When the switch opens 60 A at 600 V, an arc follows the tip of each copper blade. Small plates beside the blade's path must draw the arc in, divide it and cool it. This brief is for one such plate.

Plates slide into a moulded holder, four to a holder, 5 mm apart. The facing grooves are 15.6 mm apart and 1.7 mm wide at the open side, and taper to 15.2 mm and 1.28 mm at the closed end, 24 mm in. The blade's tip swings in an arc on the centre line. Measured from that closed end, it is 11.5 mm away with the switch closed, and passes the first plate at about 12 mm and the fourth at about 18 mm. The blade is 2.28 mm thick and must pass the plates without touching.

The plates see brief arcing and otherwise dry air. There are 24 in each switch, so 72,000 a year.

The plate has to be magnetic to pull the arc toward itself, so it is DC01 steel. At 72,000 a year it is blanked in one stroke, tumbled and zinc plated.

It is 15 mm wide, 24 mm long and 1.21 mm thick, which slides into the tapered grooves and fills them closely at the closed end.

A notch along the centre line lets the blade through. It is 7 mm wide at the open side and 5.6 mm at 11.5 mm from the closed end, the deepest that the blade's tip reaches, so there is at least 1.6 mm on each side of the blade. From there the notch narrows to a rounded end about 4 mm further in. The arc is drawn from the blade into this narrowing end, where steel surrounds it on three sides. Corners are rounded to 0.8 mm, which spares the punch.

The part in CadQuery (millimetres):

```python
"""Splitter."""

import cadquery as cq

LEAF = 1.21
BLADE_R = 42
CHUTE_BACK = 55.5
CHUTE_DEPTH = 26
SPLITTER_HALF = 7.5
SPLITTER_SEAT = 2


def both_sides(half):
    return half + [(x, -y) for x, y in reversed(half)]


length, tip = CHUTE_DEPTH - SPLITTER_SEAT, CHUTE_BACK - SPLITTER_SEAT - BLADE_R
splitter = (
    cq.Workplane("XY")
    .polyline([(tip - 5, 0), *both_sides([(tip, 2.8), (length, 3.5), (length, SPLITTER_HALF), (0, SPLITTER_HALF)])])
    .close()
    .extrude(LEAF / 2, both=True)
    .edges("|Z")
    .fillet(0.8)
)

result = splitter
```
